- Carries the spinning bell of a drone's outrunner motor and centres the propeller hub on it.
- Datum: the motor's mounting face, z up.
- Two 6002 bearings (15 mm bore, 9 mm wide) at z = 3 to 12 and 27 to 36, with a loose spacer between their inner rings.
- An M6 screw from below clamps the inner rings through an 18 mm washer that bears at z = 3.
- Bell: cast aluminium, 18 mm bore from z = 38 to its top face at z = 52. It is pressed on and must not pull off upward.
- Hub: 21 mm bore in a 4 mm floor standing on the bell's top face.
- Thrust: up to 300 N upward, passed from the bell. Motor torque goes straight from bell to hub.
- Up to about 3,000 rpm, in chemical mist.
- 80,000 a year.

All the diameters must run true to each other, so this is a turned part. Stainless 303 cuts freely and needs no plating against the mist. Hardness isn't needed, because the clamped inner rings don't turn on the shaft.

From the bottom, the journal is 15.01 mm, a light press in the bearings. At z = 36 it steps to 17.6 mm. That shoulder, 1.3 mm wide, stops the upper inner ring. From there a lead-in widens to 18.04 mm at z = 37.5, and the part above it presses into the bell. Without the lead-in, a sharp edge would stand 0.02 mm a side proud of the bell's bore, and would shave the aluminium on its way in. The lead-in ends 0.5 mm below the bell's bore, so no grip is lost.

At z = 52 a 20.96 mm collar sits over the bell's top face. Thrust bears on its underside: 300 N on 89 mm² is 3.4 MPa, so the press fit isn't relied on. The collar rises 3 mm into the hub's 4 mm floor and centres it with 0.04 mm of play.

The lower end stops at z = 3.2, which is 0.2 mm inside the bearing. The washer therefore clamps the ring and not the shaft. The M6 thread is 13 mm deep.

The part in CadQuery (millimetres):

```python
"""Motor shaft."""

import cadquery as cq

BEARING_W = 9
BEARING_Z = (3, 27)
SHAFT_D = 15
SHAFT_HEAD = 18
BASE_H = BEARING_Z[1] + BEARING_W
HUB_Z = 52
HUB_BORE = 21

SHAFT_LOW, SHAFT_TOP = BEARING_Z[0] + 0.2, HUB_Z + 3
JOURNAL_D, BELL_SEAT_D, COLLAR_D = SHAFT_D + 0.01, SHAFT_HEAD + 0.04, HUB_BORE - 0.04
BELL_LEAD_D, BELL_LEAD_L = SHAFT_HEAD - 0.4, 1.5  # leads the seat into the bell's bore, and ends below it
SHAFT = [(0, SHAFT_LOW), (JOURNAL_D / 2 - 0.5, SHAFT_LOW), (JOURNAL_D / 2, SHAFT_LOW + 0.5), (JOURNAL_D / 2, BASE_H),
         (BELL_LEAD_D / 2, BASE_H), (BELL_SEAT_D / 2, BASE_H + BELL_LEAD_L),
         (BELL_SEAT_D / 2, HUB_Z), (COLLAR_D / 2, HUB_Z), (COLLAR_D / 2, SHAFT_TOP - 0.5), (COLLAR_D / 2 - 0.5, SHAFT_TOP), (0, SHAFT_TOP)]

# M6 hole in the lower end, with the drill's point
TAP_D, PITCH, TAP_DEPTH = 6, 1.0, 13
DRILL_R, DRILL_DEPTH = (TAP_D - PITCH) / 2, TAP_DEPTH + 2 * PITCH
SHAFT_HOLE = [(0, -1), (TAP_D / 2, -1), (TAP_D / 2, TAP_DEPTH), (DRILL_R, TAP_DEPTH),
              (DRILL_R, DRILL_DEPTH), (0, DRILL_DEPTH + 0.6 * DRILL_R)]

hole = (
    cq.Workplane("XZ", origin=(0, 0, SHAFT_LOW))
    .polyline(SHAFT_HOLE).close()
    .revolve(360, (0, 0, 0), (0, 1, 0))
)

shaft = (
    cq.Workplane("XZ")
    .polyline(SHAFT).close()
    .revolve(360, (0, 0, 0), (0, 1, 0))
    .cut(hole)
)

result = shaft
```
